- Mounts the servo motor that bends a robot's wrist, inside the forearm.
- Datum: the motor's axis in mid-travel; x along the forearm, z across it.
- Forearm: a flat seat round a window 66 by 64 mm, with M4 threads at x ±40, z ±27. On the elbow's side a notch 34 mm high runs on from the window to 100 mm from the axis; it lets the motor's terminal box through, which reaches 38 mm from the axis.
- Motor: 60 mm square, hanging through the window. Pilot 50 across and 3 high; four M4 screws on a 70 mm circle, which reach 4 mm past its flange.
- Belt: toothed and endless, 180 mm between centres, with no idler. Peak torque 1.9 N m on a 22.3 mm pitch radius.
- Room: a pocket 82 mm high. A screw boss stands 54 mm from the axis on the wrist's side.
- Closed by a cover; 800 needed a year.

With no idler, the motor itself has to tighten the belt. The plate therefore has four slots, 4.5 mm wide, that give it 4 mm of travel along the forearm. At 98 by 68 mm it spans the 66 by 64 mm window and takes in the seat's screws; the notch stays open beyond it, under the cover. Slid 2 mm towards the wrist it ends at 51 mm, still 3 short of the boss.

Belt pull is only 1.9 / 0.0223 = 85 N. The threads decide the material: the motor's M4 screws enter by 4 mm, which is enough in steel. So it is 6 mm S235, laser-cut, tapped for the motor and zinc plated.

The hole for the pilot is 50.7 mm. It only clears the pilot, as the screws place the motor and the slots set the belt.

The model, in CadQuery:

```python
"""Bend motor plate. Its y is the brief's z; its own z is the thickness, from 0 on the forearm's seat."""

import cadquery as cq

J5_PLATE_T = 6
MOTOR_PILOT, MOTOR_PCD, MOTOR_SCREW = 50, 70, 4
M4_CLEARANCE = 4.5
TAKE_UP = 4  # slide of a motor that tightens its belt

result = (
    cq.Workplane("XY")
    .box(98, 68, J5_PLATE_T, centered=(True, True, False))
    .edges("|Z")
    .fillet(4)
    .faces(">Z")
    .workplane(origin=(0, 0, 0))
    .hole(MOTOR_PILOT + 2 * 0.35)
    .rarray(80, 54, 2, 2)
    .slot2D(TAKE_UP + M4_CLEARANCE, M4_CLEARANCE)
    .cutThruAll()
    .faces(">Z")
    .workplane(origin=(0, 0, 0))
    .polarArray(MOTOR_PCD / 2, 45, 360, 4)
    .hole(MOTOR_SCREW)
)
```
